A circlip on a 21 mm hub keeps an oval cam from sliding off. The cam floats sideways on the hub, so its bore can move out from under the clip's narrow band. This part goes between them and passes on the thrust.

- Clip: DIN 471, 21 x 1.2 mm. Its band reaches only about 11.5 mm radius beside the lugs, and the lugs reach 14.1 mm.
- Cam: flat front face, 21.6 mm bore with a 0.3 mm chamfer. It shifts up to 0.3 mm each way against the hub.
- Space between cam and clip: 1.1 mm, of which about 0.1 mm must stay free.
- A ball bearing's inner ring starts 17.5 mm from the axis and must not be touched.
- Thrust: about 75 N, with small greased sliding strokes.
- 5,000 pieces a year.

When the cam shifts by 0.3 mm, the edge of its chamfered bore stands at 10.8 + 0.3 + 0.3 = 11.4 mm radius. The clip's band reaches about 11.5 mm there, so it would barely hold. A flat ring between them cures that.

It is 30 mm across: wide enough to lie under the whole clip, lugs included, and still about 2 mm short of the bearing ring when the cam has shifted fully. The 21.2 mm bore slips over the hub with 0.1 mm all round. A thickness of 1 mm leaves the 0.1 mm of free play.

Hard spring steel strip already has the thickness, the flatness and a surface that takes the sliding, so nothing needs machining or hardening. At 5,000 a year a compound die pays: it pierces and blanks in one stroke, which keeps bore and rim concentric. Tumbling takes off the burr that would scratch the cam.

The model, in CadQuery:

```python
"""Thrust washer."""

import cadquery as cq

WASHER_D, WASHER_BORE, WASHER_T = 30, 21.2, 1

result = (
    cq.Workplane("XY")
    .circle(WASHER_D / 2)
    .circle(WASHER_BORE / 2)
    .extrude(WASHER_T)
)
```
